A drone's rotor arm swings on this part, which must hold two bearings square and clamp the whole pivot together without play. Heights are from the outer face of the first plate: two 2 mm plates with 4 mm reamed holes lie at 0 to 2 and 21.5 to 23.5 mm, and the bearings, with 4 mm bores, are centred at 4.4 and 15.8 mm with spacers filling the gaps. The rotor lifts with 11.5 N at 135 mm from the axis; below the first plate there may be only an 8 mm hole in a 1.5 mm deck, the air is dry, and 400 are needed a year.

The thrust makes a couple of 11.5 × 135 = 1,550 N mm. The plates, 21.5 mm apart between their middles, answer with 72 N each. The worst bending is at the upper bearing: 72 × 6.7 = 480 N mm. On a 3.99 mm shank that is 78 MPa, well within 303 stainless, which also turns cleanly and does not rust in the bearings.

The pin is a fitted bolt. Its shank is 0.01 mm under 4 mm, a close sliding fit in plates and bearings. It is 22.5 mm long and ends halfway through the second plate, so the nut clamps the stack and not the shank's shoulder. Beyond it are 6 mm of M3 thread for a lock nut.

The head is 7 mm wide and 1.5 mm high, which fits the hole in the deck and ends flush with it. Two milled flats, 5.5 mm apart, take a spanner while the nut is tightened.

The model, in FreeCAD:

```python
"""Pivot pin. A fitted bolt: its M3 lock nut clamps base plate, spacers, inner rings and bridge against the head, which has spanner flats."""

import math
import FreeCAD as App
import Part
from FreeCAD import Vector

SHEET = 2  # thickness of the two 7075 plates
PIN_D = 4
BASE_Z, BRIDGE_Z = -9, 12.5


def slab(x=(-600, 600), y=(-200, 700), z=(-100, 300)):
    """A block between the given limits."""
    return Part.makeBox(x[1] - x[0], y[1] - y[0], z[1] - z[0], Vector(x[0], y[0], z[0]))


PIN_HEAD, PIN_FLATS, PIN_THREAD, PIN_FIT = (7, 1.5), 5.5, (3, 6), -0.01  # g6 in the reamed plates and the bearings
PIN_SHANK, PIN_CENTRE = BRIDGE_Z + SHEET / 2 - BASE_Z, 0.9

shank, (thread, length) = (PIN_D + PIN_FIT) / 2, PIN_THREAD
points = [(0, -PIN_HEAD[1]), (PIN_HEAD[0] / 2, -PIN_HEAD[1]), (PIN_HEAD[0] / 2, 0), (shank, 0), (shank, PIN_SHANK - 0.2), (shank - 0.2, PIN_SHANK),
          (thread / 2, PIN_SHANK), (thread / 2, PIN_SHANK + length - 0.4), (thread / 2 - 0.4, PIN_SHANK + length),
          (PIN_CENTRE * math.tan(math.radians(30)), PIN_SHANK + length), (0, PIN_SHANK + length - PIN_CENTRE)]
profile = Part.Face(Part.makePolygon([Vector(x, 0, z) for x, z in points + points[:1]]))
pin = profile.revolve(Vector(0, 0, 0), Vector(0, 0, 1), 360)
pin = pin.common(slab((-PIN_FLATS / 2, PIN_FLATS / 2)))

result = pin
Part.show(result)
```
